A four-wheel welding carriage drives one axle by gears and the other by chain. This is the chain-driven one, 400 a year.

Distances are from the axle's middle:
- Two ball bearings, 10 mm bore and 8 mm wide, begin 56.15 mm out on each side.
- A sprocket, 12 mm long with a 10 mm keyed bore, lies against the inside of one bearing.
- Wheel hubs with 10 mm keyed bores start at 64.15 mm. A washer and an M10 nut hold each from 82 mm outward.
- The keys are 3 mm wide: 14 mm long in the hubs, 10 mm in the sprocket.
- Each wheel carries up to 105 N, centred 79 mm out.
- The chain brings up to 2 N m at a radius of 12.3 mm, near the sprocket's inner end.
- The bearings must be fitted over the axle's ends once it is in the carriage; the wheels follow.

Everything slides on from the ends, so the axle is thickest in the middle: 15 mm between two shoulders, 10 mm outside them. One shoulder stands at 56.15 mm, against a bearing. The other is at 44.15 mm, where the sprocket ends, so that side's nut clamps wheel, bearing and sprocket together.

The worst bending is under the chain. The wheel brings 105 N × 19 mm = 2 N m there, and the chain's pull of 163 N, 14.6 mm from the bearing, about 2.1 N m at right angles to it. Together that is 2.9 N m, or 36 MPa on some 80 mm³ beside the keyseat; the wheels' own pull adds a little. C45 carries this easily; the bearings' bore sets the size.

It is turned between centres, 186 mm long, and the bearing seats are ground to 10.008 mm for a light press. The wheel seats outside them are 9.99 mm, so the bearings pass freely. The three keyseats are 1.8 mm deep and all face the same way, so they are milled in one setting.

CAD program (CadQuery, mm):

```python
"""Idle axle."""

import cadquery as cq

LEAD_IN = 0.5
HALF_WIDTH = 62
AXLE_HALF = 93
AXLE_D, AXLE_END_D = 15, 10
SPROCKET_LENGTH = 12
BEARING_WIDTH = 8
BEARING_FLANGE = 2
AXLE_FLOAT = 0.3  # play under the flange of the bearing beside the sprocket; the other bearing's flange is seated
BEARING_X = HALF_WIDTH + AXLE_FLOAT / 2 + BEARING_FLANGE - BEARING_WIDTH
HUB_KEY, SPROCKET_KEY = (3, 14, 1.8), (3, 10, 1.8)  # DIN 6885 A: width, length, depth in the axle
HUB_KEY_X = 73

CENTRE_HOLE = (4, 3.46)
SPROCKET_FACE = SPROCKET_LENGTH - BEARING_X
SPROCKET_KEY_X = SPROCKET_FACE - SPROCKET_LENGTH / 2
SEAT_R, SEAT_END = AXLE_END_D / 2 + 0.004, BEARING_X + BEARING_WIDTH  # the bearing's seat is ground to 10 k6; the wheel's is 0.01 under


def axle_end(side):
    """Corners (radius, z) from an end inward; side -1 is the sprocket's."""
    r = AXLE_END_D / 2 - 0.005
    corners = [
        (0, side * (AXLE_HALF - CENTRE_HOLE[1])),
        (CENTRE_HOLE[0] / 2, side * AXLE_HALF),
        (r - 1, side * AXLE_HALF),
        (r, side * (AXLE_HALF - 1)),
        (r, side * (SEAT_END + 0.5)),
        (SEAT_R, side * SEAT_END),
    ]
    if side > 0:
        return corners + [(SEAT_R, BEARING_X), (AXLE_D / 2 - LEAD_IN, BEARING_X), (AXLE_D / 2, BEARING_X - LEAD_IN)]
    return corners + [(SEAT_R, SPROCKET_FACE), (AXLE_D / 2 - 0.3, SPROCKET_FACE), (AXLE_D / 2, SPROCKET_FACE + 0.3)]


result = (
    cq.Workplane("XZ")
    .polyline(axle_end(-1) + axle_end(1)[::-1])
    .close()
    .revolve(360, (0, 0, 0), (0, 1, 0))
)

for z, key in ((-HUB_KEY_X, HUB_KEY), (HUB_KEY_X, HUB_KEY), (SPROCKET_KEY_X, SPROCKET_KEY)):
    width, length, depth = key
    keyseat = (
        cq.Workplane("YZ", origin=(AXLE_END_D / 2 - depth, 0, z))
        .slot2D(length, width, 90)
        .extrude(4)
    )
    result = result.cut(keyseat)
```
